Two small valves in a diesel pump, each with an 8 mm spool in an 8 mm steel bore, need the same end piece, 400,000 a year in all. In one it carries a coil spring, 5.1 mm outside and 3.9 mm inside, with up to 7 N, and its depth in the bore is adjusted once on the bench to set that spring; in the other it is the rest on which the spool's open end, 5.4 mm inside, is held by 19 N. Up to 2.1 l/min of diesel must pass through it along the axis, and it must never shift in service.

One ring can do both jobs if its face is flat from the spring's inside nearly to the bore. The hole is 3.5 mm, smaller than the spring's 3.9, so the whole wire bears on the face. Fuel at 2.1 l/min passes at 3.6 m/s.

It holds by friction, which lets it be pressed to any depth while the valve is being set. The outside is ground to 8.03 mm, since 0.03 mm of interference has to come out alike every time. A bevel over the first 0.7 mm leads it in, and a thickness of 3 mm keeps it square in the bore.

Loads below 20 N ask for no hardness. Soft C10C steel, headed from wire and pierced, is enough, and grinding the outside is the only finishing cut.

CAD program (FreeCAD, mm):

```python
"""Spring seat."""

import FreeCAD as App
import Part
from FreeCAD import Vector

PRESS = 0.03
SPOOL_D = 8
SEAT_T, SEAT_HOLE = 3, 3.5

SPRING_SEAT_RING = [
    (SEAT_HOLE / 2, 0),
    (SPOOL_D / 2 - 0.3, 0),
    ((SPOOL_D + PRESS) / 2, -0.7),
    ((SPOOL_D + PRESS) / 2, -SEAT_T),
    (SEAT_HOLE / 2, -SEAT_T),
]

points = [Vector(x, 0, z) for x, z in SPRING_SEAT_RING]
profile = Part.Face(Part.makePolygon(points + points[:1]))
result = profile.revolve(Vector(0, 0, 0), Vector(0, 0, 1), 360)

Part.show(result)
```
